On a drum lifter, a jaw carries the rim from below and this hook closes behind it. Datum: the hook's pivot axis, forward and up positive, hook open.

- Pivot: 12 mm pin between fixed bosses 22 mm apart.
- Links: two, 8 mm thick, one on each side, on a 10 mm pin at (-8, 30). They must stay out beside the housing walls, which are 42 mm apart.
- Opening spring: its wire end hooks in at (-29, -20).
- Stop when open: the roof's edge, at (68, 98).
- Drum, 572 mm across: open, the tip must be at about (136, 47) to let the rim in. The hook then swings down 44 degrees, and the tip presses the wall under the rim, close to a shallow lid.
- Load when closed: 2.7 kN forward on the tip, balanced by 6.0 kN from the links.
- Damp, knocks from steel rims.
- 1,500 a year.

The thickness changes along the hook: a broad tip, a slim arm, a hub and a wide eye. Cutting that from 42 mm plate would turn most of it into chips, so I cast it in 42CrMo4 by the lost-wax process and ream the holes.

The beak is 42 mm wide, to spread 2.7 kN along the drum wall. A straight tip wouldn't do that: inside the round drum its two corners would touch first, with the middle 0.8 mm clear, and could dent the wall with 1.35 kN each. So the tip's pressing edge is crowned to a radius of 280 mm across its width, just under the drum's 286 mm, and its corners are rounded to 2 mm. The middle now touches first, with the ends only 0.01 mm clear, so 38 mm of edge presses with about 71 N per mm. The beak is only 6 to 9 mm thick near its tip, to fit between wall and lid.

The arm is 10 mm thick and 24 mm deep where it is slimmest. The tip's force has a lever of about 66 mm there: 2,700 x 66/960 = about 186 MPa. Mild steel would have little in hand. Quenched and tempered to 40 HRC, this steel has plenty, and the tip resists wear from rims.

The hub is 20 mm wide, free between the bosses. The link eye is 23 mm wide and holds the links out by the walls. A thin tail with a 4 mm hole takes the spring. Zinc plating, baked afterwards, keeps off rust.

CAD program (FreeCAD, mm):

```python
"""Hook."""

from math import cos, radians, sin, tan

import FreeCAD as App
import Part
from FreeCAD import Vector

SHEET = 3
THIN = 4
DOWEL_FREE = 10.1
HOUSING_TOP = 996
ROOF_SLOPE = 10
CLAMP_X = 95
HOOK_Z = 895
CLAMP_PIVOT_D = 12
HOOK_PIN = (-8, 30)
LINK_W = 20
ARM_T, LINK_EYE_W = 10, 23  # the hook's eye keeps the links out by the housing walls, which keep them on their pins
JAW_T = 20
BEAK_W = 42
BEAK_FROM = 119
BEAK = (136, 46.5)
HOOK_SWING = 44  # from open to closed
CROWN_R, TIP_CORNER_R = 280, 2  # the tip's pressing edge fits the inside of a 572 mm drum
CROWN_AT = (131.3, -60)  # the crown's middle when the hook is closed; it takes 0.3 off the rounded edge
TAIL_X = 66
TAIL_Z = 875
EYE_R = 5.5
EYE_HOLE = 4
HOOK_HOLES = [(0, 0, CLAMP_PIVOT_D), (*HOOK_PIN, DOWEL_FREE), (TAIL_X - CLAMP_X, TAIL_Z - HOOK_Z, EYE_HOLE)]
ROOF_LIP = HOUSING_TOP - SHEET * cos(radians(ROOF_SLOPE))  # the open hook rests against it


def outline(*corners):
    """Makes a polygon face; a corner (x, y, r) is rounded."""
    points = [Vector(c[0], c[1], 0) for c in corners]
    bends = []
    for i, corner in enumerate(corners):
        p = points[i]
        if len(corner) == 2:
            bends.append([p])
            continue
        r = corner[2]
        before = (points[i - 1] - p).normalize()
        after = (points[(i + 1) % len(points)] - p).normalize()
        half = before.getAngle(after) / 2
        middle = p + (before + after).normalize() * (r / sin(half) - r)
        bends.append([p + before * (r / tan(half)), middle, p + after * (r / tan(half))])
    edges = []
    for i, bend in enumerate(bends):
        edges.append(Part.LineSegment(bends[i - 1][-1], bend[0]).toShape())
        if len(bend) == 3:
            edges.append(Part.Arc(*bend).toShape())
    return Part.Face(Part.Wire(edges))


def slot(a, b, r):
    """Makes a slot face with its round ends centred on a and b."""
    along = (b - a).normalize() * r
    side = Vector(-along.y, along.x, 0)
    return Part.Face(Part.Wire([
        Part.LineSegment(a - side, b - side).toShape(),
        Part.Arc(b - side, b + along, b + side).toShape(),
        Part.LineSegment(b + side, a + side).toShape(),
        Part.Arc(a + side, a - along, a - side).toShape(),
    ]))


def plate(face, thickness):
    """Extrudes a face to both sides of the hook's middle plane."""
    return face.translated(Vector(0, 0, -thickness / 2)).extrude(Vector(0, 0, thickness))


def make_tip_waste():  # what the crown takes off the tip: drawn with the hook closed, then turned up to the open hook
    half = BEAK_W / 2
    sag = CROWN_R - (CROWN_R**2 - half**2) ** 0.5
    x, y = CROWN_AT
    low, high = Vector(x + sag, y - 20, -half), Vector(x + sag, y - 20, half)
    back_low, back_high = Vector(x + 20, y - 20, -half), Vector(x + 20, y - 20, half)
    crown = Part.Face(Part.Wire([
        Part.LineSegment(back_low, low).toShape(),
        Part.Arc(low, Vector(x, y - 20, 0), high).toShape(),
        Part.LineSegment(high, back_high).toShape(),
        Part.LineSegment(back_high, back_low).toShape(),
    ])).extrude(Vector(0, 40, 0))
    tip_corners = [e for e in crown.Edges if e.BoundBox.YLength > 1 and e.BoundBox.XMax < x + 10]
    crown = crown.makeFillet(TIP_CORNER_R, tip_corners)
    room = Part.makeBox(10, 16, BEAK_W + 10, Vector(x - 5, y - 8, -half - 5))
    return room.cut(crown).rotated(Vector(0, 0, 0), Vector(0, 0, 1), HOOK_SWING)


def make_hook_casting():  # from its pivot
    top, tail, eye = ROOF_LIP - HOOK_Z - 0.05, TAIL_X - CLAMP_X, TAIL_Z - HOOK_Z
    side = outline((tail - 7, eye + 4, 2), (12, eye + 4, 18), (71, 74, 20), (129, 72, 14), (*BEAK, 1.2), (140.5, 51.5, 1.5), (136, top, 32),
                   (50, top, 20), (8, 46, 30), (-24, 46, 15), (-24, 6, 10), (tail - 7, -4, 4))
    # the beak spreads toward its tip
    spread = outline((42, -BEAK_W / 2), (80, -BEAK_W / 2, 18), (top + 1, -ARM_T / 2), (top + 1, ARM_T / 2), (80, BEAK_W / 2, 18), (42, BEAK_W / 2))
    # stood up across the beak: x to y, y to z
    spread.Placement = App.Placement(Vector(BEAK_FROM, 0, 0), App.Rotation(Vector(1, 1, 1), 120))
    beak = plate(side, BEAK_W).common(spread.extrude(Vector(40, 0, 0)))
    arm = plate(side, ARM_T)
    # eye for the spring
    spring_eye = plate(slot(Vector(tail, eye, 0), Vector(tail, eye + 6, 0), EYE_R), THIN)
    # the hub is as wide as the jaw
    hub = plate(slot(Vector(0, 0, 0), Vector(*HOOK_PIN, 0), 12), JAW_T)
    pin_eye = Part.makeCylinder(LINK_W / 2, LINK_EYE_W, Vector(*HOOK_PIN, -LINK_EYE_W / 2))
    casting = beak.multiFuse([arm, spring_eye, hub]).removeSplitter()
    # where the hub meets the arm
    hub_room = App.BoundBox(
        HOOK_PIN[0] - 13, -13, -ARM_T / 2 - 0.1,
        13, HOOK_PIN[1] + 13, ARM_T / 2 + 0.1,
    )
    casting = casting.makeFillet(1.5, [e for e in casting.Edges if hub_room.isInside(e.BoundBox)])
    return casting.fuse(pin_eye).cut(make_tip_waste())


result = make_hook_casting()
for x, y, d in HOOK_HOLES:
    result = result.cut(Part.makeCylinder(d / 2, BEAK_W, Vector(x, y, -BEAK_W / 2)))
result = result.removeSplitter()
Part.show(result)
```
